- Takes solder wire from a pair of feed wheels, through the wall of a steel frame, into a flexible tube.
- Wire: 0.5 to 1.2 mm, soft, pushed with up to 10 N.
- Datum: the wall's inner face. The wall is 1.5 mm thick, with a 6.2 mm hole on the wire's line.
- The wheels, each 12 mm in diameter, meet 24.5 mm inside the wall. Nothing may touch them.
- Outside, a plastic tube of 4 mm outside and 2.5 mm inside diameter is pushed on by hand and must hold.
- The guide goes in from inside the frame, before the wheels are fitted, and can be taken out again once they are off.
- 150 a year.

Everything lies on the wire's line, so this is a turned piece, and brass cuts cleanly round a long, small bore. An 8 mm collar bears on the inside of the wall, and a nut on an M6 thread pulls it tight from outside.

Inside, the guide reaches 14 mm and tapers to 3.2 mm at its tip. That keeps it about 5 mm clear of the wheels and leaves 11.2 mm of wire unsupported, up to where the bore begins behind its countersink. Soft solder yields at about 30 MPa. Wire of 0.8 mm and up bears the 10 N over that length, at 20 MPa or less. Thinner wire doesn't: at 0.7 mm the 10 N make 26 MPa, which leaves too little for the bend it keeps from the spool, at 0.6 mm they make 35 MPa, and on the 0.196 mm² of the 0.5 mm wire 51 MPa, so that it crumples at 5 to 6 N. No guide cures that, so I ask the designer of the feed wheels for a spring setting at which they slip at 4 N, for wire under 0.8 mm. On the 0.5 mm wire that makes about 20 MPa.

The bore is 2 mm, which passes the thickest wire freely once it is in. But a plain mouth at the nose would leave only 0.4 mm to spare all round a 1.2 mm wire, and an end that is still curled from the spool would catch on the flat face. So the mouth has a 60° countersink, 2.8 mm across, which doubles that to 0.8 mm and leaves a rim of 0.2 mm on the nose. An end that is curled further is straightened by hand before it is threaded. The tube's bore is 2.5 mm, so the wire meets no edge as it moves on. The tube stretches over a 3 mm spigot, 6 mm long, and grips it. Behind the spigot a 4.8 mm neck lets the nut pass on its way to the thread. The whole guide is 34 mm long, 17 times its bore, so I drill it 1.9 mm from both ends and ream it through to 2 mm from one, which leaves no step in the middle for the wire to catch on.

The model, in CadQuery:

```python
"""Outlet guide. The 4 x 2.5 feed tube is pushed over its spigot."""

import cadquery as cq

GUIDE_COLLAR = (8, 2)
OUTLET_GUIDE = (14, 20)
OUTLET_BORE, OUTLET_NECK, OUTLET_SPIGOT = 2, 4.8, (3, 6)
OUTLET_MOUTH = 2.8  # across the 60° countersink that leads the wire in


def wire_guide(inside, tail):
    """The collar bears on the frame at z = 0, the nose points at the wheels, and an M6 nut holds the tail."""
    collar_r, collar_l = GUIDE_COLLAR[0] / 2, GUIDE_COLLAR[1]
    profile = [
        (0, tail[0][1]), *tail, (3, 0),
        (collar_r, 0), (collar_r, collar_l), (3, collar_l),
        (3, inside - 8), (1.6, inside), (0, inside),
    ]
    return cq.Workplane("XZ").polyline(profile).close().revolve(360, (0, 0), (0, 1))


(inside, outside), neck_r, spigot_r = OUTLET_GUIDE, OUTLET_NECK / 2, OUTLET_SPIGOT[0] / 2
root = OUTLET_SPIGOT[1] - outside
tail = [
    (spigot_r - 0.2, -outside), (spigot_r, 0.4 - outside), (spigot_r, root),
    (neck_r, root), (neck_r, -9.6), (3, -9),
]

result = (
    wire_guide(inside, tail)
    .faces(">Z")
    .workplane()
    .cskHole(OUTLET_BORE, OUTLET_MOUTH, 60)
)
```
